Weather roof over the screws on top of an outdoor lidar head. It should be light, since it sits far out on a tilting arm.

Datum: lid centre on the carrier's top face; angles from the lid's own x axis.
- Carrier: 3 mm sheet, 161 mm wide, which the lid must not overhang.
- Fixing: four countersunk M3 × 10 screws from below, through the sheet, on radius 59 at 45, 135, 225 and 315 degrees.
- To be covered: four screw heads, 7.6 mm across and 2.2 high, on a 42 mm radius round a point 9 mm from centre at 175 degrees. They lie at 40, 130, 220 and 310 degrees from that point. Two pins stand 1 mm high.
- Load: 50 N of snow and ice.
- Sun, rain and frost; 150 a year.

A shallow hollow disc covers everything at little weight. Polycarbonate is tough in frost and, in a UV-stabilised grade, lasts outdoors. At this volume it is routed from plate and needs no mould; the cutter leaves the surface frosted.

The lid is 160 mm across and 16 mm high, with a 2.5 mm top and wall. That comes to about 74 cm³, or 90 g. Inside it is 13.5 mm high, well over the screw heads.

Twelve ribs, 2.5 mm thick, reach 8 mm in from the wall and stiffen the rim without coming near the heads. The pocket's corners at the wall have a 3.2 mm radius, so a 6 mm cutter can run round them.

Four 9 mm bosses take the screws. An M3 × 10 leaves 7 mm above the sheet; the thread is 8.5 mm deep and the hole stays blind, so the roof has no opening on top. A 2 mm radius rounds the upper edge.

CAD program (CadQuery, mm):

```python
"""Roof lid."""

from math import cos, hypot, radians, sin, tan
import cadquery as cq

LID_D = 160
LID_HIGH = 16
LID_WALL = 2.5
LID_EDGE_R = 2
LID_RIBS = 12
LID_RIB_W = 2.5
LID_RIB_REACH = 8
LID_CORNER_R = 3.2
LID_SCREW_R, LID_BOSS_D = 59, 9
PITCH = {2: 0.4, 3: 0.5, 4: 0.7, 5: 0.8, 6: 1, 8: 1.25}
LID_TAP = (3, 8.5, 10.5)


def slope(angle):
    return tan(radians(angle))


def polar(r, angle):
    return r * cos(radians(angle)), r * sin(radians(angle))


def circle_of(r, count, first=0):
    return [polar(r, first + k * 360 / count) for k in range(count)]


def tapped(d, thread, drilled):
    """A blind tapped hole, up from z = 0, that ends in the drill's point."""
    core = (d - PITCH[d]) / 2
    return (
        cq.Workplane("XZ")
        .polyline([
            (0, 0),
            (d / 2, 0),
            (d / 2, thread),
            (core, thread),
            (core, drilled),
            (0, drilled + core / slope(59)),
        ])
        .close()
        .revolve(360, (0, 0, 0), (0, 1, 0))
    )


LID_BOSSES = circle_of(LID_SCREW_R, 4, 45)


def lid_pocket():
    r = LID_D / 2 - LID_WALL
    return (
        cq.Workplane("XY")
        .circle(r)
        .extrude(LID_HIGH - LID_WALL)
        .polarArray(r, 0, 360, LID_RIBS)
        .slot2D(2 * LID_RIB_REACH, LID_RIB_W)
        .cutThruAll()
        .edges("|Z")
        .filter(lambda e: hypot(e.Center().x, e.Center().y) > r - 0.01)
        .fillet(LID_CORNER_R)
        .pushPoints(LID_BOSSES)
        .circle(LID_BOSS_D / 2)
        .cutThruAll()
    )


tap = tapped(*LID_TAP).val()

lid = (
    cq.Workplane("XY")
    .circle(LID_D / 2)
    .extrude(LID_HIGH)
    .faces(">Z")
    .edges()
    .fillet(LID_EDGE_R)
    .cut(lid_pocket())
    .pushPoints(LID_BOSSES)
    .cutEach(lambda loc: tap.moved(loc), True)
)

result = lid
```
